Where a 25 mm aluminium tube slides in a leg of 25.6 mm bore, its open end needs a guide that keeps metal off metal. From the tube's end face, the 21 mm bore is free for 23 mm inward, two opposite 5 mm holes pierce the wall 10 mm in, and there is 4.5 mm of room outward. At full extension, the leg presses on the guide with about 480 N sideways. Water must run through it, it goes in by hand without tools, and 240,000 are used each year.

PP slides well on anodised aluminium, ignores soap and is springy enough to snap in. The rim is 25.2 mm across: 0.2 mm more than the tube, so the rim touches the leg first, and 0.4 mm less than the leg's bore. It is 3 mm high with a 0.8 mm lead-in, so the side load gives 480 N / (25.2 x 2.2 mm) = 9 MPa.

A 13 mm stem fills the tube's bore. Slits 1.5 mm wide free two arms, each with a barb that springs 0.6 mm into a cross hole. The middle is open, nearly 17 mm wide, for the water.

It is injection moulded. Windows in the rim, in line with the barbs, let the tool reach their catch faces without side slides.

CAD program (CadQuery, mm):

```python
"""Guide plug. A split guide bush with two barbed arms; the rim's shoulder, which meets the tube's end, is z = 0."""

import cadquery as cq

TUBE_D = 25
TUBE_WALL = 2
CATCH = 0.6
PLUG_RIM_D, PLUG_RIM_H, PLUG_STEM, PLUG_WALL = 25.2, 3, 13, 2
BARB_W, BARB_Z, BARB_ARM_W, SLIT = 3, 8.4, 5, 1.5
DRAFT = 1 / 100
BORE = TUBE_D - 2 * TUBE_WALL

r, height = BORE / 2, PLUG_RIM_H + PLUG_STEM
plug = (
    cq.Workplane("XZ")
    .polyline([
        (0, -PLUG_RIM_H),
        (PLUG_RIM_D / 2, -PLUG_RIM_H),
        (PLUG_RIM_D / 2, 0),
        (r, 0),
        (r - PLUG_STEM * DRAFT, PLUG_STEM),
        (0, PLUG_STEM),
    ])
    .close()
    .revolve(360, (0, 0), (0, 1))
    .faces("<Z").edges().chamfer(0.8)
    .faces(">Z").edges().chamfer(0.5)
)
bore = (
    cq.Workplane("XZ")
    .polyline([
        (0, -PLUG_RIM_H),
        (r - PLUG_WALL - height * DRAFT, -PLUG_RIM_H),
        (r - PLUG_WALL, PLUG_STEM),
        (0, PLUG_STEM),
    ])
    .close()
    .revolve(360, (0, 0), (0, 1))
)
slits = (
    cq.Workplane("XY")
    .rarray(BARB_ARM_W + SLIT, 1, 2, 1)
    .rect(SLIT, TUBE_D)
    .extrude(PLUG_STEM, taper=-1)
)
barbs = (
    cq.Workplane("YZ", origin=(0, 0, BARB_Z))
    .polyline([(r - 1, 0), (r + CATCH, 0), (r + CATCH, 0.5), (r - 1, PLUG_STEM - BARB_Z)])
    .close()
    .extrude(BARB_W / 2, both=True)
    .mirror("XZ", union=True)
)
# Windows in the rim, under the barbs
windows = (
    cq.Workplane("XY")
    .rarray(1, 2 * r + PLUG_RIM_H, 1, 2)
    .rect(BARB_ARM_W - 1, PLUG_RIM_H)
    .extrude(-PLUG_RIM_H)
)

result = plug.cut(bore).cut(slits).union(barbs).cut(windows)
```
